A ring-shaped circuit board sits round the wrist motor of a space arm, under a soft insulation blanket. Please design the cover that shields the board and keeps the cloth off its plugs.

Datum z = 0: the tops of three M3 standoffs on a 61 mm circle, at 30, 150 and 270°. The board is 74 mm across and its upper face is at z = -25. Plugs and cable bends rise up to 23 mm from it. The motor, 32 mm across, ends at z = -0.6. Beside the board a corner of the aluminium wrist fitting, 40 mm from the axis at 217°, stands up to z = -25.1.

The blanket's inside is a drum of 45 mm radius, closed at z = 2.9 with a 12 mm edge radius. Screw heads are 1.65 mm high. A cable comes up beside the board, 47 mm from the axis at 246°, where the blanket bulges out beyond its drum, and must get in.

Only handling and the cloth load it. Trapped air must escape in vacuum. Four a year.

A shallow hood fits between board and cloth. It is 85 mm across, 2.5 mm inside the blanket, with 0.8 mm walls, since it carries almost nothing. The screw heads end at 2.45 mm, just below the cloth.

Turning from 6061 bar suits four a year; a deep-drawn or spun hood would need a former.

The skirt comes down to z = -24.5, half a millimetre above the board's face and well outside its edge. It can't go deeper, as the wrist fitting's corner is only 0.6 mm below it. The top corner has an 8 mm chamfer. Left square, it would stand almost 2 mm into the blanket's rounded edge.

An 18 mm slot at 246° runs from 29 mm radius out through the skirt, so the hood drops over the cable after it is plugged in. To cut it without distorting the thin wall, the hood is screwed to a plate by its own three holes. The cutter leaves the slot's edges sharp, and the cable could chafe on them when the arm shakes at launch. So they are rounded by hand to 0.3 mm on both faces, which leaves 0.2 mm of the wall's thickness flat between them. This is finishing work: a note on the drawing calls for it, and the model shows the edges plain.

A 26 mm hole in the top vents the air.

The model, in build123d:

```python
"""Wrist cover. It shields the board, and keeps the blanket off it."""

import math
from collections import namedtuple
from build123d import *

PITCH = {2.5: 0.45, 3: 0.5, 4: 0.7, 5: 0.8, 6: 1}
CORE = {2.5: 2.05, 3: 2.5, 4: 3.3, 5: 4.2, 6: 5}
CLEAR = {2.5: 2.9, 3: 3.4, 4: 4.5, 5: 5.5, 6: 6.6, 8: 9}
SINK = 6.72  # head of an M3 countersunk screw, ISO 10642
UP, DOWN = (0, 0, 1), (0, 0, -1)
Holes = namedtuple("Holes", "kind d depth at way blind", defaults=[DOWN, False])


def polar(r, angle, z=0):
    return (r * math.cos(math.radians(angle)), r * math.sin(math.radians(angle)), z)


def circle_of(count, pcd, z, start=0):
    return [polar(pcd / 2, start + 360 * k / count, z) for k in range(count)]


HOOD_D, HOOD_WALL, HOOD_H, HOOD_CORNER, HOOD_VENT, HOOD_SLOT = 85, 0.8, 24.5, 8, 26, (18, 38)
WRIST_BOARD_BOLTS = circle_of(3, 61, 0, 30)
WRIST_WINDOW = (16, -19, -43)
FROM_TOP = (Align.CENTER, Align.CENTER, Align.MAX)


def chamfered(outline):
    """The (radius, z) corners of a turned outline of (diameter, z) or (diameter, z, chamfer)."""
    points, out = [Vector(p[0] / 2, p[1]) for p in outline], []
    for k, corner in enumerate(outline):
        here, sides = points[k], (points[k - 1], points[(k + 1) % len(points)])
        out += [here + (side - here).normalized() * corner[2] for side in sides] if len(corner) > 2 else [here]
    return [(p.X, p.Y) for k, p in enumerate(out) if (p - out[k - 1]).length > 1e-6]


def half_section(outline):
    with BuildSketch(Plane.XZ) as sketch:
        with BuildLine():
            Polyline(*chamfered(outline), close=True)
        make_face()
    return sketch.sketch


def drill(*patterns):
    """Cuts patterns of holes into the piece in hand. Threads are plain, at their major diameter."""
    for holes in patterns:
        with Locations(*[Plane(origin=p, z_dir=-Vector(holes.way)).location for p in holes.at]):
            Cylinder(holes.d / 2, holes.depth, align=FROM_TOP, mode=Mode.SUBTRACT)
            if holes.kind == "tap" and holes.blind:
                Cylinder(CORE[holes.d] / 2, holes.depth + 3 * PITCH[holes.d], align=FROM_TOP, mode=Mode.SUBTRACT)
            if holes.kind == "ream" and holes.blind:
                Cylinder(holes.d / 2 - 0.05, holes.depth + 1, align=FROM_TOP, mode=Mode.SUBTRACT)
            if holes.kind == "sink":
                Cone(holes.d / 2, SINK / 2, (SINK - holes.d) / 2, align=FROM_TOP, mode=Mode.SUBTRACT)


HOOD_BORE = HOOD_D - 2 * HOOD_WALL
HOOD_OUTLINE = [(HOOD_VENT, 0), (HOOD_BORE, 0, HOOD_CORNER - HOOD_WALL / 2), (HOOD_BORE, -HOOD_H), (HOOD_D, -HOOD_H), (HOOD_D, HOOD_WALL, HOOD_CORNER), (HOOD_VENT, HOOD_WALL)]
HOOD_HOLES = Holes("drill", CLEAR[3], HOOD_WALL, WRIST_BOARD_BOLTS, UP)


# Note on the drawing: round the slot's edges by hand to 0.3 on both faces, so that the cable can't chafe.
def hood_slot():
    with BuildSketch() as slot:
        with PolarLocations(HOOD_SLOT[1] + HOOD_SLOT[0] / 2, 1, math.degrees(math.atan2(WRIST_WINDOW[2], WRIST_WINDOW[1]))):
            SlotCenterToCenter(HOOD_SLOT[0], HOOD_SLOT[0])
    return slot.sketch


with BuildPart() as hood:
    revolve(half_section(HOOD_OUTLINE), Axis.Z)
    extrude(hood_slot(), HOOD_H, both=True, mode=Mode.SUBTRACT)
    drill(HOOD_HOLES)

result = hood.part
```
